The lid of a robot's hull keeps rain off the electrics and carries the equipment on top. Datum: its centre, x to the left, y to the rear, in mm.

- Closes a frame 466 × 740 outside and 20 wide, through a foam seal. M6 screws with sealing washers at x ±223, y 0, ±170, ±340, and at x ±75, y ±360. Only 2 mm is free behind the frame, and 4 mm on its other sides.
- Equipment: 200 kg on four M8 threads, 200 mm square, centred at (0, −30.5). Aluminium cross ribs under it at y −118.5 and 57.5. Side ribs at x ±208.5 join their ends, and lead the load to 4 mm spacers round the rim screws.
- Filter fan at (0, −273.5) and outlet filter at (−93, 271.5): each needs a 115 mm square opening and four M4 screws on a 130 mm square.
- Air duct: M4 threads at x −193 and 7, y 211.5 and 331.5.
- Antenna socket, M16, at (0, −178.5).
- No thread may let water in. IP55. 120 a year.

A flat plate does all of this, so I laser cut it in one go from 4 mm 5052 aluminium. That alloy welds to the ribs, and the plate weighs about 3.4 kg where steel would weigh 10.

The outline is 466 × 740 with 6 mm corners, flush with the frame. The equipment's screws lie 12 mm from the ribs, so the ribs take the 200 kg and the sheet bends little.

Tapped holes would leak. The M8 and M4 threads are closed self-clinching nuts instead, pressed into plain holes of 10.5 and 5.4 mm. The fourteen rim screws get 6.6 mm holes, which their sealing washers close. The two filters get square openings with 5 mm corners and 4.5 mm screw holes, and cover them with their own seals. The antenna socket has a 16.4 mm hole.

CAD program (FreeCAD, mm):

```python
"""Deck. The origin lies 41.5 mm behind the lid's centre; z = 0 is the underside."""

import FreeCAD as App
import Part
from FreeCAD import Vector

HULL_HALF = 236
HULL_T = 3
BELLY_T = 2.5
HULL_FRONT = -414
INSIDE = HULL_HALF - HULL_T
RIM_W = 20
RIM_LONG = 740
LEDGE_Y = HULL_FRONT + BELLY_T + RIM_LONG
DECK_T = 4
DECK_Y = LEDGE_Y - RIM_LONG / 2
DECK_L = RIM_LONG
DECK_W = 2 * INSIDE
RIM_LONG_HOLES, RIM_SHORT_HOLES = [-340, -170, 0, 170, 340], [-75, 75]
DECK_HOLES = [(s * (INSIDE - RIM_W / 2), DECK_Y + y) for s in (1, -1) for y in RIM_LONG_HOLES] + [
    (x, DECK_Y + s * (DECK_L - RIM_W) / 2) for s in (1, -1) for x in RIM_SHORT_HOLES]
INTAKE = (0, -315)
OUTLET = (-93, 230)
FAN_CUT = 115
FAN_SCREWS = 130
DUCT_W = 176
DUCT_HOLES = [(OUTLET[0] + a * (DUCT_W / 2 + 12), OUTLET[1] + b * 60) for a in (-1, 1) for b in (-1, 1)]
FAN_HOLES = [(a * FAN_SCREWS / 2, b * FAN_SCREWS / 2) for a in (-1, 1) for b in (-1, 1)]
SOCKET_PLAY = 0.4
HATCH_ANTENNA = (0, -220)
ANTENNA_THREAD = 16
MOUNT_Y = -72
PAYLOAD_SQUARE = 200
PAYLOAD_HOLES = [(a * PAYLOAD_SQUARE / 2, b * PAYLOAD_SQUARE / 2) for a in (-1, 1) for b in (-1, 1)]
PAYLOAD_NUTS = [(x, MOUNT_Y + y) for x, y in PAYLOAD_HOLES]
M4_CLEAR = 4.5
M6_CLEAR = 6.6
M8_CLINCH = 10.5
M4_CLINCH = 5.4


def rounded_plate(x, y, width, length, radius):
    plate = Part.makeBox(width, length, DECK_T, Vector(x - width / 2, y - length / 2, 0))
    corners = [e for e in plate.Edges if abs(e.CenterOfMass.z - DECK_T / 2) < 1e-6]
    return plate.makeFillet(radius, corners)


def holes(points, diameter):
    return [Part.makeCylinder(diameter / 2, DECK_T + 2, Vector(x, y, -1)) for x, y in points]


deck = rounded_plate(0, DECK_Y, DECK_W, DECK_L, 6)
cuts = holes(DECK_HOLES, M6_CLEAR)
cuts += holes(PAYLOAD_NUTS, M8_CLINCH)
cuts += holes([HATCH_ANTENNA], ANTENNA_THREAD + SOCKET_PLAY)
cuts += holes(DUCT_HOLES, M4_CLINCH)
for x, y in (INTAKE, OUTLET):
    cuts.append(rounded_plate(x, y, FAN_CUT, FAN_CUT, 5))
    cuts += holes([(x + a, y + b) for a, b in FAN_HOLES], M4_CLEAR)

result = deck.cut(cuts)
Part.show(result)
```
